Two aerials must stand clear of the water when our vehicle surfaces. Your part carries them above the stern and hides their leads.

Datum: hull top line, at the after end of a mounting rail. The rail is 40 mm wide and 25 mm high, and runs forward from there. A mast post stands on it, its after face 126 mm forward. Two 3 mm cheek plates grip rail, post and your part from both sides, 40 mm apart, with M6 bolts through you at 45 mm aft, 58 mm up, and 95 mm forward, 68 mm up.

The aerials have M16 × 1.5 studs, 16 mm long, and stand 63 and 131 mm aft, at least 140 mm up. Their leads go down into the hull's tail 93 mm aft. That tail cone, its top at hull height, must slide out astern beneath you.

Expect sea water and knocks. Ten a year.

The part is hollow, carries hardly any load and is made ten times a year, so it is printed in PA12 and painted. No mould is needed, and the lead space costs nothing to form.

It is 40 mm thick, to fill the gap between the cheeks. The front part sits on the rail. Behind the rail it steps down to 3 mm above the hull line, so the tail cone slides out underneath. The top is 159 mm up, and the trailing edge 220 mm aft.

The after part is a pocket open at the bottom, with 5 mm side walls, a 14 mm trailing wall and a 16 mm roof. Both leads drop through it to the tail. The bolt holes lie in solid material ahead of it.

Each side wall has a 5 mm vent right under the roof, 97 mm aft and 140 mm up. Without them, 0.64 litres of air would stay in the pocket when the vehicle dives and lift the stern by about 0.66 kg, until depth squeezed them; the whole vehicle is trimmed only 3 kg light.

Threads in nylon would wear, so the roof has two 21.3 mm holes for bonded metal bushes that take the aerials' studs. Top and trailing edges are rounded to 9 mm against knocks and snagged lines.

CAD program (CadQuery, mm):

```python
"""Fin. Hollow aft, where the aerials' leads run down.

X points forward, Y up and Z across the thickness, from the port face. The brief's datum, the hull top line at the rail's after end, lies at X = -1025, Y = 1687.
"""

import cadquery as cq

CLEARANCE = {2: 2.4, 3: 3.4, 4: 4.5, 5: 5.5, 6: 6.6, 8: 9, 10: 11, 12: 13.5, 16: 17.5}

HULL_D = 324
HULL_R = HULL_D / 2
UPPER_Z = 1525
HULL_TOP = UPPER_Z + HULL_R
FIN_T = 40
FIN_RAIL_H = 25
FIN_BASE, FIN_TOP = HULL_TOP + FIN_RAIL_H, 1846
FIN_OUTLINE = [(-900, FIN_BASE), (-900, FIN_TOP), (-1245, FIN_TOP), (-1245, HULL_TOP + 3), (-1028, HULL_TOP + 3), (-1028, FIN_BASE)]
FIN_CORNER_R = 14
FIN_BOLTS = ((-1070, 1745), (-930, 1755))
FIN_VENT, FIN_VENT_D = (-1122, 1827), 5  # through both side walls, right under the roof: the air leaves here when the vehicle dives
AERIALS = ((-1088, 62), (-1156, 46))  # x, height
AERIAL_STUD = 16


def block(x, y, z):
    """A box between two values on each axis."""
    return (
        cq.Workplane("XY")
        .box(abs(x[1] - x[0]), abs(y[1] - y[0]), abs(z[1] - z[0]), centered=False)
        .translate((min(x), min(y), min(z)))
    )


BUSH_GLUE = 0.3
AERIAL_BUSH_D = 21  # bonded into printed pieces

# outline, with its upper after corner rounded
part = (
    cq.Workplane("XY")
    .polyline(FIN_OUTLINE)
    .close()
    .extrude(FIN_T)
    .edges("|Z")
    .edges("<X")
    .edges(">Y")
    .fillet(FIN_CORNER_R)
)

# rounded top and after edges
part = (
    part.faces("|Z")
    .edges()
    .filter(lambda e: e.Center().y > FIN_TOP - 12 or e.Center().x < FIN_OUTLINE[2][0] + 1)
    .fillet(9)
)

# hollow for the leads, open below
part = part.cut(
    block(
        (FIN_OUTLINE[2][0] + 14, AERIALS[0][0] + 10),
        (HULL_TOP - 20, FIN_TOP - AERIAL_STUD),
        (5, FIN_T - 5),
    )
)

# seats of the aerial bushes
bush_seats = (
    cq.Workplane("XZ", origin=(0, FIN_TOP, 0))
    .pushPoints([(x, FIN_T / 2) for x, _ in AERIALS])
    .circle((AERIAL_BUSH_D + BUSH_GLUE) / 2)
    .extrude(AERIAL_STUD + 1)
)

# bolt holes and vent
bolt_holes = cq.Workplane("XY").pushPoints(FIN_BOLTS).circle(CLEARANCE[6] / 2).extrude(FIN_T + 1)
vent = cq.Workplane("XY").center(*FIN_VENT).circle(FIN_VENT_D / 2).extrude(FIN_T + 1)

result = part.cut(bush_seats).cut(bolt_holes).cut(vent)
```
